Under a drone's hopper, a gear case drives a spinning disc that throws granules. Design the lower half of the case, which also leads the grain to the disc. 30,000 a year.

Datum: the disc shaft's axis and the underside of the flat deck that closes the case; heights run downward.

- Shaft bearing: 19 mm outside, from 12 to 17 mm down.
- Gears, 2 to 10 mm down, 44, 51 and 44 mm across their tips, at x 0, 45.5 and 91. The middle one turns on a 6 by 20 mm pin held here, its bearing's inner ring resting 9 mm down. A screw head under the last gear reaches 15.2 mm.
- Grain falls through two deck windows at ±90 degrees, radius 30 to 60 mm, 70 degrees wide.
- Four deck screws at 122 mm radius, at 45, 135, 225 and 315 degrees: 3.5 mm tapping screws that reach 10 mm down.
- Disc: 260 mm across, vane tops 25 mm down. Its hub, 12.8 mm across where it passes the floor, rises to the bearing, 17 mm down.

Grain must not fly upward. Fertiliser dust and wash water.

Grain has to cross the gear case without touching the gears. Two chutes with 2.4 mm walls therefore rise from the floor to the deck, round the windows. Otherwise the floor is open only at the shaft's bearing.

A rim and chutes that only butt against the deck would let dust and wash water reach the gears, as moulded faces this wide don't lie quite flat. A 1.5 mm bead of silicone sealant therefore goes on the rim and on both chutes, and the deck is screwed down before it skins over. The bead can fill a gap of 0.7 mm across the rim's 2.4 mm. I chose a neutral-curing sealant, as the acid from the common kind would rust the bearings. To reach the gears later, one has to cut the bead and lay a new one. I ask whoever orders the shaft's bearing for one with rubber seals on both sides (6800-2RS, still 10 x 19 x 5 mm), as it alone closes the opening in the floor.

The last gear's tips reach 113 mm from the shaft, which sets the case's outer radius at 117 mm. The floor is 3 mm thick, and the outer wall 2.4 mm at the deck and 3 mm at the floor. The floor lies 13 to 16 mm below the deck, with local pockets for the bearing, the pin and the screw head, so that the vanes still pass 4.5 mm under the lowest of them.

Beyond the case the floor slopes down into a skirt of 160 mm radius, 30 mm past the disc's edge. It turns rising grain outward.

I mould it in PA6-GF30, which fertiliser doesn't corrode, in one straight draw. A moulded bore needs draft and shrinks unevenly, so the bearing's seat alone is milled.

CAD program (CadQuery, mm):

```python
"""Spreader base. Gear case, chutes and the skirt over the disc.

Here z runs upward, and the deck's underside is at z = 112.
"""

from math import cos, degrees, radians, sin, tan
import cadquery as cq

DRAFT = 1.0
LEAST_DRAFT = 0.55
HOUSING_R = 117
SKIRT_R = 160
FLOOR_Z, DECK_Z, SHELL, EAR_R = 96, 112, 3, 122
OUTLET_R = (30, 60)
OUTLET_ANGLE = 70
GEAR_TEETH = 42
IDLER_TEETH = 49
GEAR_Z = 102
DRIVE_X = GEAR_TEETH + IDLER_TEETH
SHAFT_BEARING = (10, 19, 5)
IDLER_BEARING = (6, 19, 6)
SHAFT_SEAT, LOWER_BEARING_Z = SHAFT_BEARING[1] - 0.04, 95


def polar(r, angle):
    return r * cos(radians(angle)), r * sin(radians(angle))


def both_sides(points):
    return [*points, *[(x, -y) for x, y in reversed(points) if y]]


def boss(centre, d, z0, z1, draft):
    """A round boss, d across at z0, narrowing by the draft toward z1."""
    h = abs(z1 - z0)
    return cq.Solid.makeCone(d / 2, d / 2 - h * tan(radians(draft)), h, cq.Vector(*centre, z0), cq.Vector(0, 0, z1 - z0))


def outlet(grow=0):
    """One of the two openings that the grain falls through, about +x."""
    inner, outer, half = OUTLET_R[0] - grow, OUTLET_R[1] + grow, OUTLET_ANGLE / 2
    edge = [polar(inner, half + degrees(grow / inner)), polar(outer, half + degrees(grow / outer))]
    points = both_sides([(inner + 1, 0), *edge, polar(outer + 1, half / 3)])
    return (
        cq.Sketch()
        .face(cq.Wire.makePolygon([cq.Vector(x, y, 0) for x, y in points], close=True))
        .vertices("<X or >Y or <Y").fillet(3 + grow).reset()
        .vertices(">X").fillet(40).reset()
        .vertices(cq.selectors.NearestToPointSelector((inner + 1, 0, 0))).fillet(20).reset()
    )


HOUSING_EARS = [polar(EAR_R, a) for a in (45, 135, 225, 315)]
IDLER_X = DRIVE_X / 2
IDLER_PIN_Z = 93.5
IDLER_BEARING_Z = GEAR_Z + 1

top, seat = FLOOR_Z + SHELL, SHAFT_SEAT / 2
base = (
    cq.Workplane("XZ")
    .polyline([
        (8, 93), (12.4, 93), (12.5, FLOOR_Z), (HOUSING_R, FLOOR_Z), (SKIRT_R - 3, 84), (SKIRT_R, 84), (SKIRT_R - 0.2, 86.4), (HOUSING_R + 0.3, top),
        (HOUSING_R, DECK_Z), (HOUSING_R - 2.4, DECK_Z), (HOUSING_R - 2.7, top), (12.5, top), (12.4, 100), (seat + 0.4, 100),
        (seat, 99.6), (seat, LOWER_BEARING_Z), (8.1, LOWER_BEARING_Z),
    ])
    .close()
    .revolve(360, (0, 0, 0), (0, 1, 0))
)

# chutes; their tops and the rim get a bead of sealant
chute = cq.Workplane("XY", origin=(0, 0, top)).placeSketch(outlet(2.4)).extrude(DECK_Z - top, taper=DRAFT)
opening = cq.Workplane("XY", origin=(0, 0, DECK_Z + 1)).placeSketch(outlet()).extrude(FLOOR_Z - DECK_Z - 2, taper=DRAFT)
for angle in (90, 270):
    base = base.union(chute.rotate((0, 0, 0), (0, 0, 1), angle))
    base = base.cut(opening.rotate((0, 0, 0), (0, 0, 1), angle))

# room for the motor gear's screw
base = base.union(boss((DRIVE_X, 0), 19, FLOOR_Z, 93, DRAFT))
base = base.cut(boss((DRIVE_X, 0), 14, top, 95.6, DRAFT))

base = base.union(boss((IDLER_X, 0), 11, FLOOR_Z, 91.5, DRAFT))
base = base.union(boss((IDLER_X, 0), 10, top, IDLER_BEARING_Z, DRAFT))
base = base.cut(
    cq.Workplane("XY", origin=(IDLER_X, 0, IDLER_PIN_Z))
    .circle(IDLER_BEARING[0] / 2)
    .extrude(IDLER_BEARING_Z - IDLER_PIN_Z)
)

for centre in HOUSING_EARS:
    base = base.union(boss(centre, 7.6, FLOOR_Z, DECK_Z, LEAST_DRAFT))
base = base.cut(
    cq.Workplane("XY", origin=(0, 0, top))
    .pushPoints(HOUSING_EARS)
    .circle(2.8 / 2)
    .extrude(DECK_Z - top)
)

result = base
```
